Both sides of a painting robot's forearm are open for the wrist's belts. One cover design should close either side, so 400 a year. Datum: wrist axis, x toward the gun, on the forearm's side face.

- The face runs from x = -324 to 46 and is 76 mm wide. Its front end is a half circle about x = 8, its rear corners have 8 mm radii.
- M3 threads: at x = -304, -233, -162, -91 and -20, each 33 mm above and below centre; three more 33 mm from (8, 0), at -62°, 0° and 62°.
- A gasket, 1.2 mm when squeezed, lies between. It covers everything more than 28 mm from the centre line along the belt room.
- Turning screw heads on washers up to 30 mm wide stand 3.5 mm proud of the face, at x = 0 and at -165 or -240.
- On one side, two M5 clips hold a 16 mm hose bundle, roughly 250 and 200 mm behind the wrist.

Expect 0.04 MPa inside and solvent outside.

The turning screw heads reach 2.3 mm into the cover, so a flat sheet won't do. I mill a hollow 4 mm deep into a 7 mm plate, which leaves 1.7 mm of air over the heads and a 3 mm skin. Across the hollow's 44 mm width, 0.04 MPa bends that skin with only about 4 MPa.

One long hollow, 330 by 44 mm, spans all shaft positions, so the same piece fits left and right. The solid border seats on the gasket and takes thirteen M3 screws, their heads sunk flush in 3 mm counterbores where hoses and cloths pass.

Two M5 threads for the hose clips go right through the border. They lie over the gasket, which closes them, so the side without hoses needs no plugs.

The material is 6061 flat bar. The hollow is milled first; then the piece is held by vacuum for the outside, with its 2 mm rounded edge. It is painted.

CAD program (CadQuery, mm):

```python
"""Forearm cover. The wrist axis is at x = 520 here; z = 0 is the face on the gasket, and z points outward."""

import math
import cadquery as cq

FOREARM_L = 520
M3_CLEAR = 3.4


def polar(r, angle, at=(0, 0)):
    return at[0] + r * math.cos(math.radians(angle)), at[1] + r * math.sin(math.radians(angle))


def grid(first, second):
    return [(a, b) for a in first for b in second]


FORE_X = 196
FORE_R = 38
FORE_CORNER = 8
FORE_NOSE = (FOREARM_L + 8, 0)  # centre of the half-round front end
FORE_COVER_T = 7
FORE_COVER_POINTS = [*grid([216 + 71 * k for k in range(5)], (-33, 33)), *[polar(33, angle, FORE_NOSE) for angle in (-62, 0, 62)]]

FORE_COVER_HOLLOW = (212, FOREARM_L + 22, -22, 22, 14)
FORE_COVER_DEPTH, FORE_COVER_EDGE = 4, 2
HOSE_CLIP_D = 5
HOSE_CLIP_TAPS = [(272, 33), (323, -33)]  # over the gasket, which closes them

cover = (
    cq.Workplane("XY")
    .moveTo(FORE_X, -FORE_R)
    .lineTo(FORE_NOSE[0], -FORE_R)
    .threePointArc((FORE_NOSE[0] + FORE_R, 0), (FORE_NOSE[0], FORE_R))
    .lineTo(FORE_X, FORE_R)
    .close()
    .extrude(FORE_COVER_T)
    .edges("|Z and <X")
    .fillet(FORE_CORNER)
    .faces(">Z")
    .edges()
    .fillet(FORE_COVER_EDGE)
)

x0, x1, y0, y1, r = FORE_COVER_HOLLOW
hollow = (
    cq.Workplane("XY")
    .center((x0 + x1) / 2, (y0 + y1) / 2)
    .rect(x1 - x0, y1 - y0)
    .extrude(FORE_COVER_DEPTH)
    .edges("|Z")
    .fillet(r)
)

result = (
    cover.cut(hollow)
    .faces(">Z")
    .workplane(origin=(0, 0, FORE_COVER_T))
    .pushPoints(FORE_COVER_POINTS)
    .cboreHole(M3_CLEAR, 6, 3)
    .pushPoints(HOSE_CLIP_TAPS)
    .hole(HOSE_CLIP_D)
)
```
